A black trim strip is wanted for the left shoulder of a mower's glossy red shell, to lie close on the curved surface in sun and rain. Across the shell the surface is a parabola from its crown to a crease, smooth along its length: crown height, crease distance from the centre plane and crease height are 242, 126 and 235 mm at 200 mm ahead of the drive axle; 254, 130 and 250 at 100 ahead; 260, 129 and 254 over the axle; and 254, 122 and 246 at 120 behind. Free room runs from 87 mm off the centre plane to 3 mm inside the crease, and from 176 mm ahead of the axle to 130 behind; the strip carries no load, and 20,000 are needed a year.

The strip is for looks, so it has to follow the shell exactly and stay black. I mould it in ASA, which keeps its colour in the sun. Both faces are offsets of the shell's own surface. The underside stands off by 0.1 mm for thin adhesive tape, and the strip is 1.2 mm thick, so it hardly stands proud.

It is about 297 mm long. The width is about 23 mm at the front, 22 in the middle and 19 at the rear, with both long edges gently bowed, and it stays inside the crease along its whole length. The edges have 1 degree of draft so that the piece leaves the cavity, and the corners are rounded, which leaves no sharp tip to lift. The gate is on the outer edge, off the visible face.

CAD program (build123d, mm):

```python
"""Left strip."""

from functools import cache
from math import hypot, radians, tan
from build123d import *

DRAFT = 1
BODY = [(-440, 178, 96, 170, 110, 152, 126, 132, 140, 119, 143),
        (-397, 193, 104, 184, 119, 165, 136, 142, 147, 121, 150),
        (-350, 208, 113, 200, 128, 176, 145, 148, 155, 123, 157.5),
        (-300, 222, 119, 213.5, 135, 186, 152, 153, 161.5, 124, 163.5),
        (-250, 233, 123, 225, 138, 195, 157, 158, 166.5, 125, 168.5),
        (-200, 242, 126, 235, 141, 203, 160, 163, 170.5, 127, 172.5),
        (-160, 247.5, 128.5, 242, 143, 210, 162, 168, 173.5, 132, 175.5),
        (-130, 251, 129.5, 246.5, 143, 216, 161, 180, 175, 150, 177.5),
        (-100, 254, 130, 250, 141, 225, 157, 203, 176, 185, 178.5),
        (-70, 256.5, 130, 252.5, 138, 234, 154, 223, 176, 214, 179),
        (-40, 258.5, 130, 253.5, 136, 240, 152, 237, 176, 232, 179.5),
        (0, 260, 129, 254, 134, 243, 150, 244, 175.5, 240, 179.5),
        (60, 259, 126, 252, 131, 241, 148, 243, 174, 239, 179),
        (120, 254, 122, 246, 127, 235, 146, 237, 171, 232, 176),
        (200, 243, 115, 234, 120, 223, 139, 225, 161, 219, 165)]
STRIP = [(97, -176), (101, -100), (101, 20), (97, 122), (117, 119), (124, 20), (125, -100), (121, -176)]
STRIP_T = 1.2


def outline(points, blends):
    """The edges round the points. A blend rounds that corner over its length; None makes the point pull a curve."""
    count = len(points)
    corners = [i for i in range(count) if blends[i] is not None]

    def beside(i, step):
        leg = points[(i + step) % count] - points[i]
        return points[i] + leg.normalized() * min(blends[i], 0.45 * leg.length)

    edges = []
    for a, b in zip(corners, corners[1:] + corners[:1]):
        if blends[a]:
            edges.append(Edge.make_bezier(beside(a, -1), points[a], beside(a, 1)))
        pulls = [points[(a + k) % count] for k in range(1, (b - a) % count)]
        edges.append(Edge.make_bezier(beside(a, 1), *pulls, beside(b, -1)) if pulls else Edge.make_line(beside(a, 1), beside(b, -1)))
    return edges


def inset(points, walls):
    """A flat polygon with each side moved inward by its wall."""
    sides = [(q - p).normalized() for p, q in zip(points, points[1:] + points[:1])]
    normal = sum((p.cross(q) for p, q in zip(points, points[1:] + points[:1])), Vector()).normalized()
    moved = []
    for i, point in enumerate(points):
        a, b, before, after = normal.cross(sides[i - 1]), normal.cross(sides[i]), walls[i - 1], walls[i]
        c = a.dot(b)
        moved.append(point + ((a + b).normalized() * ((before + after) / 2) if c > 0.97 else (a * (before - c * after) + b * (after - c * before)) / (1 - c * c)))
    return moved


def facet(a, b):
    """The face ruled between two edges; a true plane where they lie in one."""
    corners = [a @ 0, a @ 1, b @ 1, b @ 0]
    twist = (corners[1] - corners[0]).cross(corners[3] - corners[0]).normalized().dot(corners[2] - corners[0])
    flat = a.geom_type == b.geom_type == GeomType.LINE and abs(twist) < 1e-7
    return Face(Wire.make_polygon(corners)) if flat else Face.make_surface_from_curves(a, b)


def skin(sections, blends, wall=0, ruled=False):
    """A solid lofted through polygons; with a wall, the solid that lies so far inside it."""
    sections = [[Vector(p) for p in section] for section in sections]
    blends = blends if isinstance(blends, list) else [blends] * len(sections[0])
    wires = []
    for k, points in enumerate(sections):
        if wall:
            before, after, walls = sections[max(k - 1, 0)], sections[min(k + 1, len(sections) - 1)], []
            normal = sum((p.cross(q) for p, q in zip(points, points[1:] + points[:1])), Vector()).normalized()
            for i in range(len(points)):
                j = (i + 1) % len(points)
                along = after[i] + after[j] - before[i] - before[j]
                walls.append(wall * hypot(1, along.dot(normal.cross(points[j] - points[i]).normalized()) / along.dot(normal)))
            points = inset(points, walls)
        wires.append(outline(points, blends))
    if not ruled:
        return Solid.make_loft([Wire(edges) for edges in wires])
    sides = [facet(a, b) for near, far in zip(wires, wires[1:]) for a, b in zip(near, far)]
    return Solid(Shell([Face(Wire(wires[0])), *sides, Face(Wire(wires[-1]))]))


def both(half):
    """The whole of a symmetric outline, or of its list of blends, from the left half."""
    return list(half) + [(-p[0], *p[1:]) if isinstance(p, tuple) else p for p in reversed(half)]


def at_y(y, points):
    return [(x, y, z) for x, z in points]


def at_z(z, points):
    return [(x, y, z) for x, y in points]


def prism(points, way, draft=0, blends=0, wall=0):
    """A polygon drawn out along a way; with draft it narrows as it goes."""
    points, way = [Vector(p) for p in points], Vector(way)
    far = inset([p + way for p in points], [way.length * tan(radians(draft))] * len(points))
    return skin([points, far], blends, wall, ruled=True)


def row_at(rows, station):
    """The row at any station, on curves that pass through the given rows without overshoot."""
    rates = [[(v - u) / (b[0] - a[0]) for u, v in zip(a, b)] for a, b in zip(rows, rows[1:])]
    slopes = [rates[0], *([2 * p * q / (p + q) if p * q > 0 else 0 for p, q in zip(a, b)] for a, b in zip(rates, rates[1:])), rates[-1]]
    k = min(max(sum(row[0] <= station for row in rows) - 1, 0), len(rows) - 2)
    h = rows[k + 1][0] - rows[k][0]
    t = (station - rows[k][0]) / h
    return [(1 + 2 * t) * (1 - t) ** 2 * a + t * (1 - t) ** 2 * h * p + t * t * (3 - 2 * t) * b + t * t * (t - 1) * h * q
            for a, b, p, q in zip(rows[k], rows[k + 1], slopes[k], slopes[k + 1])]


def even(rows, count):
    return [row_at(rows, rows[0][0] + (rows[-1][0] - rows[0][0]) * k / (count - 1)) for k in range(count)]


def bow(edge, middle):
    """Where the two pulls of a symmetric curve stand, so that it passes from edge through middle."""
    return edge + (middle - edge) * 4 / 3


@cache
def body(wall=0):
    sections = [at_y(y, both([(cx / 3, bow(cz, top)), (cx, cz), (ax, az), (bx, bz), (kx, kz), (belt + 0.5, 90), (belt + 2, 0)]))
                for y, top, cx, cz, ax, az, bx, bz, kx, kz, belt in even(BODY, 27)]
    return skin(sections, both([None, 3, None, None, 5, None, 0]), wall)


@cache
def strip_outside():
    with BuildPart() as form:
        add(body(-STRIP_T - 0.1))
        add(prism(at_z(225, STRIP), (0, 0, 50), DRAFT, [1, None, None, 2, 2, None, None, 1]), mode=Mode.INTERSECT, clean=False)
    return form.part


outside = strip_outside()
core = body(-0.1)

with BuildPart() as cover:
    add(outside, clean=False)
    add(core, mode=Mode.SUBTRACT, clean=False)

result = cover.part
```
